Stub axle between a ball's shell and the frame that turns inside it; one design for both ends. Datum: the frame bar's outer face, z outward. A polymer bush, bore 10, reaches from z = -6 to its flange's face at z = 1. The shell's inner face lies at z = 25.5, flat over 20 mm along x, with a notch 14.06 x 10.06 for clocking; beyond the flat it is a round bore of radius 104.5, about an axis along y at z = -79. Four M3 screws enter through the shell, tilted 7.2 degrees, at 6.5 and 10 mm from the axis planes on its outside, and at 6.1 and 10 on its inner face. At one end a gear wheel, bore 15, lies from z = 7.1 to 13 and is driven by two M3 shoulder screws at radius 12.5. At the other, a board hangs on three M3 spacers at that radius, and a 4.9 mm slip-ring rotor in a 7.2 mm soft sleeve enters the axis; its wires leave sideways. Loads: 0.6 kN radial, 1.1 kN thrust inward, 1.7 N m from the drive and up to 4.3 in a landing. Ten a year.

Nearly everything is round about one axis, so I turn it from 6061-T6 and hard anodise it; the bush then runs on a hard surface. The journal is 9.94 mm and ends at z = -5. A pilot of 14.96 mm carries the wheel, and its end at z = 1.2 is also the thrust shoulder, 0.2 mm off the flange. In a side landing 1.1 kN on that ring's 83 mm² is 13 MPa.

Above z = 13 a 32 mm disc gives the screws their depth. Three M3 threads in its inner face serve either wheel or spacers, so one part fits both ends. Four tilted threads take the shell's screws.

A key, 14 mm round with flats 10 apart, stands 2.2 mm into the notch and carries the torque. Beyond the 20 mm flat the disc steps back 1.5 mm, clear of the shell's round bore. A 7 mm bore grips the sleeve, and a 5 mm side hole at z = 19.5 lets the wires out.

CAD program (CadQuery, mm):

```python
"""Hub. Stub axle of the roll axis; z = 0 is the frame bar's outer face. Its key lies in the shell's notch, which seats and clocks it."""

import math
import cadquery as cq

BALL_R = 110
BELT_R = 104.5
HUB_FLAT_W = 20
COVER_SCREW = (6.5, 10)  # from the ridge, from the equator
M3_HUB_TAP = (3, 0.5, 7, 9)
PIVOT_D = 10
PIVOT_FLANGE_T = 1
WHEEL_BORE = 15
SLIP_FIT = 0.04
JOURNAL_PLAY = 0.06
LEAD_IN = 0.3
PLATE = 6
WHEEL_SCREW_R = 12.5
FRAME_X = 73
HUB_D, HUB_SPIGOT_L, HUB_JOURNAL_L, HUB_BORE, HUB_LEAD_D, HUB_LEAD_Z = 32, 13, 5, 7, 5, 19.5
HUB_KEY_D, HUB_KEY_FLATS, HUB_KEY_L, HUB_STEP = 14, 10, 2.2, 1.5
END_FLOAT = 0.2  # between the hub's shoulder and the bush's flange
PHI = (1 + math.sqrt(5)) / 2
ICOSAHEDRON = dict(A=(0, -1, PHI), C=(PHI, 0, 1), a=(0, 1, PHI))


def node(name):
    """A corner of the shell: the mean of three corners of the icosahedron, brought out to the ball."""
    return sum((cq.Vector(ICOSAHEDRON[c]) for c in name), cq.Vector()).normalized() * BALL_R


POLE = node("AAa").z  # from the ball's centre to the shell's outer ridge over each hub
CROWN_CORNER = node("AaC")  # the corner off the ridge of a facet beside it
ROOF = math.degrees(math.atan2(POLE - CROWN_CORNER.z, CROWN_CORNER.x))  # slope of the facets beside a ridge
FRAME_OUT_X = FRAME_X + PLATE
HUB_FACE = BELT_R - FRAME_OUT_X
HUB_WALL = (POLE - BELT_R - COVER_SCREW[0] * math.sin(math.radians(ROOF))) / math.cos(math.radians(ROOF))  # along a cover screw
HUB_SHOULDER = PIVOT_FLANGE_T + END_FLOAT
WHEEL_SCREWS = [(-WHEEL_SCREW_R, 0), (WHEEL_SCREW_R, 0)]
SPACER_SPOTS = [*WHEEL_SCREWS, (0, -WHEEL_SCREW_R)]


def roof_seats(ridge, rise):
    """The four screws of a hub, square to the shell's two facets beside a ridge along y, and so far above them."""
    return [
        cq.Location((0, 0, ridge), (0, side * ROOF, 0)) * cq.Location((side * COVER_SCREW[0], y, rise))
        for side in (1, -1)
        for y in (-COVER_SCREW[1], COVER_SCREW[1])
    ]


def turned(*points):
    """A solid of revolution about z through (radius, height) points."""
    return cq.Workplane("XZ").polyline(points).close().revolve(360, (0, 0, 0), (0, 1, 0))


def tapped_hole(d, pitch, tapped, drilled):
    """The cutter of a tapped hole down from z = 0, standing 1 proud to clear a sloping mouth."""
    core = d - pitch
    return turned((0, 1), (0, -drilled - 0.3 * core), (core / 2, -drilled), (core / 2, -tapped), (d / 2, -tapped), (d / 2, 1))


HUB_COVER_TAPS = roof_seats(POLE - FRAME_OUT_X, -HUB_WALL)
HUB_INNER_TAPS = [cq.Location((x, y, HUB_SPIGOT_L), (180, 0, 0)) for x, y in SPACER_SPOTS]


def hub_profile():
    """(radius, z) from the journal's end to the disc; the wheel's pilot is also the shoulder that takes the thrust."""
    journal, pilot = (PIVOT_D - JOURNAL_PLAY) / 2, (WHEEL_BORE - SLIP_FIT) / 2
    return [
        (journal - LEAD_IN, -HUB_JOURNAL_L),
        (journal, LEAD_IN - HUB_JOURNAL_L),
        (journal, HUB_SHOULDER),
        (pilot - LEAD_IN, HUB_SHOULDER),
        (pilot, HUB_SHOULDER + LEAD_IN),
        (pilot, HUB_SPIGOT_L),
        (HUB_D / 2, HUB_SPIGOT_L),
    ]


def hub_end_profile():
    """(radius, z) from the key's end to the disc's rim."""
    key, end = HUB_KEY_D / 2, HUB_FACE + HUB_KEY_L
    return [
        (key - LEAD_IN, end),
        (key, end - LEAD_IN),
        (key, HUB_FACE),
        (HUB_D / 2 - LEAD_IN, HUB_FACE),
        (HUB_D / 2, HUB_FACE - LEAD_IN),
    ]


hub = turned(
    (HUB_BORE / 2, -HUB_JOURNAL_L),
    *hub_profile(),
    *hub_end_profile()[::-1],
    (HUB_BORE / 2, HUB_FACE + HUB_KEY_L),
)

key_sides = (
    cq.Workplane("XY", origin=(0, 0, HUB_FACE))
    .rarray(1, HUB_KEY_FLATS + HUB_D, 1, 2)
    .rect(HUB_D, HUB_D)
    .extrude(HUB_D)
)
flat_sides = (  # clear of the shell's round bore
    cq.Workplane("XY", origin=(0, 0, HUB_FACE - HUB_STEP))
    .rarray(HUB_FLAT_W + HUB_D, 1, 2, 1)
    .rect(HUB_D, HUB_D)
    .extrude(HUB_D)
)
hub = hub.cut(key_sides).cut(flat_sides)

tap = tapped_hole(*M3_HUB_TAP).val()
for place in HUB_COVER_TAPS + HUB_INNER_TAPS:
    hub = hub.cut(cq.Workplane(obj=tap.moved(place)))

# on the idle side the slip ring's wires come out here
lead = cq.Workplane("XZ", origin=(0, 0, HUB_LEAD_Z)).circle(HUB_LEAD_D / 2).extrude(-HUB_D)
hub = hub.cut(lead)

result = hub
```
